Two of these tie together the load rails under a drone, and the camera hangs from them. With 100 craft a year, that makes 200.

Work from the craft's centre line. The rails are 12 mm wide, with inner faces 67 mm out on each side. Each has an M3 thread in its underside 75.65 mm out. The camera's hexagonal M3 standoffs, 5.5 mm across flats, hang 31 mm out on each side. A loaded tray slides 5 mm above the rails' undersides and must not catch on anything.

In a hard landing each part carries up to 6 N from the camera. The camera rides on soft dampers of 0.5 N/mm, one under each standoff, and the part must be far stiffer than they are. Outdoor use.

Flat sheet is enough: a straight bar with four 3.4 mm holes, laser-cut from 3 mm 6061-T6. It is 160 mm long, so it covers both rails, and 12 mm wide.

Strength is no concern. With 3 N at each standoff, 45 mm from the rail's screw, the section at the hole sees about 10 MPa.

Stiffness sets the thickness. Taken as simply supported at the rail screws, the bar gives about 0.05 mm for each newton at both standoffs. That is 20 N/mm, forty times as stiff as a damper, so the camera's suspension behaves as the dampers intend.

The bar lies against the rails' undersides. M3 button heads over the standoffs rise 1.65 mm, which leaves more than 3 mm below the tray. The ends are rounded by 2 mm for the hands that reach in there.

The part in FreeCAD (millimetres):

```python
"""Cross bar."""

import FreeCAD as App
import Part
from FreeCAD import Vector

CLEAR = {2.2: 2.5, 2.5: 2.9, 2.9: 3.3, 3: 3.4, 4: 4.5}  # clearance holes
RAIL_X = 67
RAIL_W = 12
GROOVE = (5.3, 3.3)
BAR_W = 12
BAR_T = 3
DAMPER_XY = 31
BOTH = (1, -1)
BAR_X = RAIL_X + (GROOVE[0] + RAIL_W) / 2

length = 2 * (RAIL_X + RAIL_W) + 2
bar = Part.makeBox(length, BAR_W, BAR_T, Vector(-length / 2, -BAR_W / 2, 0))
corners = [e for e in bar.Edges if e.BoundBox.ZLength > BAR_T / 2]
bar = bar.makeFillet(2, corners)

holes = [
    Part.makeCylinder(CLEAR[3] / 2, BAR_T + 2, Vector(s * x, 0, -1))
    for x in (DAMPER_XY, BAR_X)
    for s in BOTH
]
bar = bar.cut(holes)

result = bar
Part.show(result)
```
